Each rear wheel of a 10 kg robotic mower needs a tread that grips wet grass on a 30 % slope.

Datum: wheel axis; z = 0 at the tread's middle, positive outward.

- The wheel body is glass-filled polypropylene. Its rim runs from z -18.5 to 18.5, with a radius of 88.5 mm narrowing to 88.1.
- Twelve keys on the rim, 3 mm wide and 1 mm high, run from z -18.5 to 12.
- Outside the rim, the body steps down to 83 mm radius and ends at z 21.5.
- On the inner side, a cover of 85.25 mm radius fills z -21.5 to -18.5.
- The wheel arch leaves 110 mm of radius free.
- Torque: 2.5 N m, 5 N m at peak, both ways. Wheel load about 50 N, at 30 rpm.
- It must not creep or peel off the rim.
- 40,000 a year.

Grip on wet grass comes from edges that dig in, so the tread has two rows of 24 paddles that reach 102.5 mm radius, about 9 mm above the band. The rows are staggered by half a pitch, so one row bites while the other is between paddles. Each paddle tapers from nearly 8 mm at its foot to 3 mm or less at its tip, and a gusset props its inner end. The outer ends are chamfered.

I use TPU for its wear resistance and mould it straight over the wheel body. It doesn't bond well to polypropylene, so shape has to hold it. The band, at least 5 mm thick between the keys, wraps both edges of the rim with 3 mm lips that reach in to 85.5 and 83 mm radius. The twelve keys take the torque: 5 N m at 89 mm is 56 N, under 5 N per key, or about 0.15 MPa on the TPU.

The part in build123d (millimetres):

```python
"""Tyre."""

import math
from build123d import *

WALL = 3.0
DRAFT = 1.0
RIB_DRAFT = 0.6
WHEEL_R = 102.5
TREAD_HALF = 21.5
TREAD_R, RIM_R, FACE_R = 93.5, 88.5, 83
LUGS, LUG_PHASE, LUG_CHAMFER = 24, 4, 3.5


def rise(run, angle):
    return run * math.tan(math.radians(angle))


def rectangle(centre, size, r=0.0):
    return [(centre[0] + a * size[0] / 2, centre[1] + b * size[1] / 2, r) for a, b in ((-1, -1), (1, -1), (1, 1), (-1, 1))]


def outline(corners, z=0.0, inset=0.0):
    """The closed outline through corners (x, y, radius) at height z, drawn in by inset."""
    points = [Vector(x, y, z) for x, y, _ in corners]
    turning = math.copysign(1, sum(a.X * b.Y - b.X * a.Y for a, b in zip(points, points[1:] + points[:1])))
    bends = []
    for k, (point, (_, _, r)) in enumerate(zip(points, corners)):
        come, go = (point - points[k - 1]).normalized(), (points[(k + 1) % len(points)] - point).normalized()
        angle = math.atan2(come.cross(go).Z, come.dot(go))
        left = Vector(-(come + go).Y, (come + go).X, 0).normalized()
        corner = point + left * (turning * inset / math.cos(angle / 2))
        r = r and max(r - inset * turning * math.copysign(1, angle), 0.4)
        reach = r * math.tan(abs(angle) / 2)
        bends.append((corner - come * reach, corner + left * math.copysign(r / math.cos(angle / 2) - r, angle), corner + go * reach, r))
    edges = []
    for (start, middle, end, r), after in zip(bends, bends[1:] + bends[:1]):
        if r:
            edges.append(Edge.make_three_point_arc(start, middle, end))
        edges.append(Edge.make_line(end, after[0]))
    return Wire(edges)


def stepped(corners, levels):
    """A solid through one plan at several levels (z, inset)."""
    return Solid.make_loft([outline(corners, z, inset) for z, inset in levels], ruled=True)


def tapered(corners, z0, z1, draft=DRAFT, inset=0.0):
    """A drafted prism: the plan, drawn in by inset, lies at z0 and narrows toward z1."""
    if not draft:
        return Solid.extrude(Face(outline(corners, z0, inset)), (0, 0, z1 - z0))
    return stepped(corners, [(z0, inset), (z1, inset + rise(abs(z1 - z0), draft))])


def turned(profile, at=(0, 0, 0), inset=0.0):
    """A profile (r, z) or (r, z, radius), revolved about the upright through at."""
    corners = [(*p, 0)[:3] for p in profile]
    return Pos(*at) * Solid.revolve(Plane.XZ * Face(outline(corners, 0, inset)), 360, Axis.Z)


def rim_r(z):
    return RIM_R - rise(z + TREAD_HALF - WALL, RIB_DRAFT)


def tyre_keys():
    return [Rot(0, 0, 30 * k) * tapered(rectangle((RIM_R - 0.2, 0), (2.4, 3)), WALL - TREAD_HALF, 12, RIB_DRAFT) for k in range(12)]


def tyre_ring():
    crown, lip = TREAD_R + 0.4, RIM_R - WALL
    return turned([(lip, -TREAD_HALF), (TREAD_R, -TREAD_HALF), (crown, 0), (TREAD_R, TREAD_HALF), (FACE_R, TREAD_HALF), (FACE_R + 0.05, TREAD_HALF - WALL),
                   (rim_r(TREAD_HALF - WALL), TREAD_HALF - WALL), (RIM_R, WALL - TREAD_HALF), (lip + 0.05, WALL - TREAD_HALF)])


def lug(side):
    """One paddle of the tread, from the middle out to that side, with a gusset at its inner end."""
    def section(z, tip, half, taper=2.4):
        return outline([(TREAD_R - 1.5, -half - 0.5, 0), (tip, taper - half, 0), (tip, half - taper, 0), (TREAD_R - 1.5, half + 0.5, 0)], side * z)

    paddle = Solid.make_loft([section(0, WHEEL_R, 3.9), section(TREAD_HALF - LUG_CHAMFER, WHEEL_R - 0.3, 3.6), section(TREAD_HALF, TREAD_R + 1, 3.4, 0.8)], ruled=True)
    gusset = tapered([(TREAD_R - 1.5, -8.5, 0), (WHEEL_R - 0.4, -0.5, 0), (WHEEL_R - 0.4, 0.5, 0), (TREAD_R - 1.5, 8.5, 0)], 0, side * 3, 3)
    return paddle.fuse(gusset)


with BuildPart() as tyre:
    add(tyre_ring())
    for side, phase in ((1, LUG_PHASE), (-1, LUG_PHASE - 180 / LUGS)):
        with PolarLocations(0, LUGS, phase):
            add(lug(side))
    add(tyre_keys(), mode=Mode.SUBTRACT)

result = tyre.part
```
